A garden robot's lower frame has one long member down each side. Measure from the member's rear end.
- Three cross members, 20 mm square with an M5 thread in the middle of each end, butt on its inner side at 15, 185 and 350 mm.
- A 20 mm square post closes the rear end. An M5 screw comes through it on the centreline and stands out 8.8 mm.
- The front end lies flat on a bar that crosses at 45°. The centreline meets it at 408.4 mm; the inner side is the longer.
- Top and underside lie flush with the cross members, since plates lie over both.
- Users will screw brackets to it with M5 screws, and shift them along it without drilling.
- A stabiliser leg can bend it with 80 N m in the vertical plane.
- Used outdoors. Six are needed a year.

Brackets that move without drilling call for slots, so this is stock 20 x 20 mm profile in 6063-T6 with 6 mm slots on all four sides. It also comes flush with the cross members. Its section modulus is about 735 mm³, so 80 N m gives 109 MPa, below the alloy's yield of about 170.

The bar is sawn square at the rear and at 45° in front, which makes the inner side 418.4 mm long. Three 5.5 mm holes run right through at 15, 185 and 350 mm, for screws into the cross members' ends. They lie within the slots' width, so they cut only the core and leave the outer flanges whole. The profile's 4.2 mm core bore is already the tapping size for M5; it is threaded 14 mm deep at the rear, more than the screw's 8.8. A jig places the holes, and the ends are deburred by hand.

The model, in FreeCAD:

```python
"""Side rail. z runs forward from its rear end, x points to its inner side, and y is vertical in the robot."""

import math
import FreeCAD as App
import Part
from FreeCAD import Vector

X, Y, Z = Vector(1, 0, 0), Vector(0, 1, 0), Vector(0, 0, 1)
CLEAR = {5: 5.5}
BAR, HALF = 20, 10
SHELF_FRONT = -70
CROSS_X = (-45, 125, 290)
STRUT_X = 190
CORNER_AT = 122
CORE_THREAD = 14


def prism(points, along):
    return Part.Face(Part.makePolygon(points + points[:1])).extrude(along)


def slotted_profile(size, slot, lip, wide, floor, core, length):
    h, rib = size / 2, size * 0.053
    bar = Part.makeBox(size, size, length, Vector(-h, -h, 0))
    bar = bar.makeFillet(size * 0.075, [e for e in bar.Edges if e.BoundBox.ZLength > length / 2])
    # The slot's mouth runs 1 mm past the bar's side
    side = [(slot / 2, h + 1), (slot / 2, h - lip), (wide / 2, h - lip), (wide / 2, wide / 2 + rib), (floor - rib, floor)]
    outline = side[::-1] + [(-x, y) for x, y in side]
    groove = prism([Vector(x, y, 0) for x, y in outline], Z * length)
    for angle in (0, 90, 180, 270):
        bar = bar.cut(groove.rotated(Vector(), Z, angle))
    return bar.cut(Part.makeCylinder(core / 2, length))


PROFILE_20 = (BAR, 6, 1.8, 11, 3.9, 4.2)
RAIL_FROM = SHELF_FRONT + HALF
LENGTH = STRUT_X + (CORNER_AT - HALF) * math.sqrt(2) - RAIL_FROM

rail = slotted_profile(*PROFILE_20, LENGTH + BAR)

# 45 degree mitre at the front end, longest on the inner side
low, high = -BAR, BAR + HALF
mitre = [Vector(low, -BAR, LENGTH + low), Vector(high, -BAR, LENGTH + high), Vector(low, -BAR, LENGTH + high)]
rail = rail.cut(prism(mitre, Y * (2 * BAR)))

# M5 thread in the core at the rear end
rail = rail.cut(Part.makeCylinder(5 / 2, CORE_THREAD))

# M5 clearance holes for the cross members
for x in CROSS_X:
    rail = rail.cut(Part.makeCylinder(CLEAR[5] / 2, BAR, Vector(HALF, 0, x - RAIL_FROM), -X))

result = rail
Part.show(result)
```
